An upright hollow plastic trim runs along the edge of an oven door and needs its open top closed. The trim measures 23.5 mm across and 24.5 mm deep outside, with a 4.5 mm wall. Its outer corners have 5 mm radii, except the front right one with 14 mm. The trim's top is the datum: the door's edge lies 2 mm above it, and nothing may stand higher, because a cover passes close above. The closure is seen from the front and should match the trim's blue. It carries no load beyond a knock and stays below 85 °C. One is needed per instrument, 400 a year.

With no load and only 400 a year, a mould would hardly be used. The plug is laser-sintered in PA12, which stands 85 °C, and painted to match the trim.

Its top is a 2 mm plate with the trim's own outline, so it ends flush with the door's edge and continues the trim's sides. Below it, a solid spigot reaches 8 mm into the trim. The spigot follows the inside of the 4.5 mm wall with 0.15 mm of clearance a side. That takes up the roughness of the print and leaves room for the glue that holds it. The one large corner runs through both plate and spigot, so the plug fits only one way round.

The model, in OpenSCAD:

```openscad
// Trim plug, drawn where it sits in the instrument: x to the right, y to the rear, z up from the bench. The trim's top is at z = 386.

$fn = 96;

SKIN = 1.5;
EAVE = 388;  // the door's edge, 2 above the trim's top
DOOR_BACK = 24;
DOOR_RIM = DOOR_BACK - SKIN;
TRIM_X = [408.5, 432];
TRIM_FRONT = -2;
TRIM_WALL = 4.5;
CORNER = 5;
BIG_CORNER = 14;  // front right
eps = 0.01;

// The corners keep their centres as the section shrinks.
module trim_section(inset = 0) {
    hull() {
        for (x = [TRIM_X[0] + CORNER, TRIM_X[1] - CORNER])
            translate([x, DOOR_RIM - CORNER])
                circle(r = CORNER - inset);
        translate([TRIM_X[0] + CORNER, TRIM_FRONT + CORNER])
            circle(r = CORNER - inset);
        // Only the front right quarter: the whole circle is wider than the trim.
        translate([TRIM_X[1] - BIG_CORNER, TRIM_FRONT + BIG_CORNER])
            intersection() {
                circle(r = BIG_CORNER - inset);
                translate([0, -BIG_CORNER])
                    square(BIG_CORNER);
            }
    }
}

union() {
    translate([0, 0, EAVE - 2])
        linear_extrude(height = 2)
            trim_section();
    translate([0, 0, EAVE - 10])
        linear_extrude(height = 8 + eps)
            trim_section(TRIM_WALL + 0.15);
}
```
